Above the power board of a camera drone stand four nylon M3 posts on a 45 mm square, 5.5 mm across flats, with 8 mm studs that go on into the next posts' 8 mm deep holes. We need a plate for this stack that serves twice: once as the floor for a flight controller of 45 x 32 mm and 27 g, stuck down with foam pads, and once as the cover over it. Leads loop up past the edges, the board below has bare solder joints, landings reach 5 g, and sixty plates a year are wanted.

Sheet that doesn't conduct is the safe choice over bare solder joints, so the plate is routed from phenolic laminate. The load is tiny: 27 g at 5 g is 1.3 N. A thickness of 1.5 mm is ample and leaves 6.5 mm of each stud for the next post.

The outline is a 53 mm square, which carries the 45 mm controller and still lets the leads pass close by. Four 3.4 mm holes sit on the 45 mm square. The corners have a 4 mm radius about the hole centres, which leaves an even 2.3 mm of laminate round each hole and covers the posts' hexagon ends.

There are no other features, so the same plate works as floor and as cover.

The part in OpenSCAD (millimetres):

```openscad
// Deck plate.

$fn = 96;

THIN_PLATE = 1.5;
M3_HOLE = 3.4;
POST_SQUARE = 45;  // the 45 mm pattern of flight controllers
POST_PLACES = [for (p = [[-1, 1], [1, 1], [1, -1], [-1, -1]]) p * POST_SQUARE / 2];
DECK_W = 53;
CORNER_R = 4;

module rounded_square(size, r) {
    offset(r = r)
        square(size - 2 * r, center = true);
}

linear_extrude(height = THIN_PLATE)
    difference() {
        rounded_square(DECK_W, CORNER_R);
        for (p = POST_PLACES)
            translate(p)
                circle(d = M3_HOLE);
    }
```
